A flooded thruster motor turns at up to 3,500 rpm on this shaft, in water-lubricated plastic bushes of 6 mm bore, with 47 N of thrust in either direction. Along its axis from the motor's seat, the bushes' outer flange faces lie at -4 and 30 mm; a thrust washer is to be held with its back at -5.85 mm, and the rotor's 6 mm bore runs from 31.85 to 40.85 mm and must stay fixed to the shaft both ways. A cover begins at -10 mm and the propeller's pocket ends at 44.85 mm; the motor works in sea water, and 48 shafts are needed a year.

Stainless 316 can run bare in sea water, but it pits under the bushes and clips if salt water is left standing there, so the motor must be rinsed with fresh water and dried after each dive. The shaft is turned from bar and then ground centreless, which gives the bushes a smooth, round journal.

It has two diameters because its two fits differ. The journal is 5.90 mm, for 0.1 mm of play that lets water into the bushes. In the rotor it is 5.97 mm, which centres the rotor and leaves a thin gap for adhesive.

Grooves of 5 mm diameter and 0.75 mm width take E-clips. One backs the washer at -5.85 mm; the other sits on the rotor's end at 40.85 mm and backs the bond. Thrust puts only 47 / 19.6 = 2.4 MPa into a groove.

The ends, at -9 and 43.85 mm, leave over 2 mm of metal beyond each groove and 1 mm to the cover and the pocket.

CAD program (CadQuery, mm):

```python
"""Motor shaft."""

import cadquery as cq

PILOT_L = 3
CARRIER_END = 29
BUSH_FLANGE_T = 1
THRUST_T, END_FLOAT = 1.6, 0.25
BELL_WEB = 5
BELL_BOSS = (12, 4)
BELL_FLOOR = CARRIER_END + BUSH_FLANGE_T + END_FLOAT + THRUST_T
BELL_TOP = BELL_FLOOR + BELL_WEB
BOSS_TOP = BELL_TOP + BELL_BOSS[1]
SHAFT_D, JOURNAL_D, SHAFT_START, SHAFT_END = 5.97, 5.9, -9, BOSS_TOP + 3  # bonded in the bell; 0.1 of play in the wet bushes
CLIP_D = 5
CLIP_GROOVE = 0.75
CLIP_FACE = -PILOT_L - BUSH_FLANGE_T - END_FLOAT - THRUST_T
CLIP_GROOVES = (CLIP_FACE - CLIP_GROOVE, BOSS_TOP)

shaft = (
    cq.Workplane("XY", origin=(0, 0, SHAFT_START))
    .circle(JOURNAL_D / 2)
    .extrude(BELL_FLOOR - SHAFT_START)
    .faces(">Z")
    .workplane()
    .circle(SHAFT_D / 2)
    .extrude(SHAFT_END - BELL_FLOOR)
    .faces("<Z or >Z")
    .edges()
    .chamfer(0.5)
)
for z in CLIP_GROOVES:
    groove = (
        cq.Workplane("XY", origin=(0, 0, z))
        .circle(SHAFT_D)
        .circle(CLIP_D / 2)
        .extrude(CLIP_GROOVE)
    )
    shaft = shaft.cut(groove)

result = shaft
```
